Job: lead air from an opening in a floor into the eye of a fan wheel above it, with little leaking back round the eye.

Datum is the floor's top face on the fan's axis. The floor has a 160 mm opening and is flat out to a radius of 126 mm. Four M5 button-head screws pass down through your part and the floor at x ±109, y ±45. The wheel's eye is 166 mm across, in a 2 mm plate whose lower face is 53.5 mm above datum. Inside the wheel, the motor's bell hangs down to 78 mm above datum.

The wheel turns at 3,000 rpm and moves 800 m³/h; it must never touch. The air carries traces of peroxide vapour. Build 150 a year.

A thin round duct with a flange is a spinning job, and 1 mm 5052 aluminium is enough because the ring carries only air loads.

The duct is 160 mm across outside, which leaves 3 mm all round in the 166 mm eye. It stands 58.5 mm high, so it reaches 5 mm into the wheel and air leaking back has to pass that narrow gap. It still ends about 20 mm below the motor's bell.

The top edge is turned in to a 144 mm mouth. The lip stiffens the thin edge beside the moving wheel, at the price of some area: 800 m³/h passes it at about 14 m/s. At the bottom the wall runs into the flange with a 22 mm radius, which is easy to spin. The flange ends at a radius of 124 mm, inside the flat floor, and just supports the full width of the screw heads. Four 5.5 mm holes are drilled in a jig.

The model, in CadQuery:

```python
"""Inlet ring, in the whole machine's coordinates: the floor's top face, the brief's datum, is at z = 321.5.

Only the four valve screws pass through this ring.
"""

import cadquery as cq

THIN = 1.5  # aluminium sheet
WELL_Z = 320
WELL_FLOOR_R = 130
THROAT_R = 80
RING_T = 1
AERATOR_Z = 375
CLEARANCE = 5.5  # M5

LIP_R = THROAT_R - 8
RIM_R = WELL_FLOOR_R - 6
BOTTOM = WELL_Z + THIN
TOP = AERATOR_Z + 4 + RING_T
LIP_BEND = 3  # inside radii of the bends
FLARE_BEND = 22

lip_x = THROAT_R - RING_T - LIP_BEND
lip_z = TOP - RING_T - LIP_BEND
flare_x = THROAT_R + FLARE_BEND
flare_z = BOTTOM + RING_T + FLARE_BEND

nozzle = (
    cq.Workplane("XZ")
    .moveTo(LIP_R, TOP - RING_T)
    .lineTo(lip_x, TOP - RING_T)
    .tangentArcPoint((THROAT_R - RING_T, lip_z), relative=False)
    .lineTo(THROAT_R - RING_T, flare_z)
    .tangentArcPoint((flare_x, BOTTOM), relative=False)
    .lineTo(RIM_R, BOTTOM)
    .lineTo(RIM_R, BOTTOM + RING_T)
    .lineTo(flare_x, BOTTOM + RING_T)
    .tangentArcPoint((THROAT_R, flare_z), relative=False)
    .lineTo(THROAT_R, lip_z)
    .tangentArcPoint((lip_x, TOP), relative=False)
    .lineTo(LIP_R, TOP)
    .close()
    .revolve(360, (0, 0), (0, 1))
)

# Valve screw
nozzle = (
    nozzle.faces("<Z")
    .workplane(origin=(0, 0, BOTTOM))
    .rarray(2 * 109, 2 * 45, 2, 2)
    .hole(CLEARANCE)
)

result = nozzle
```
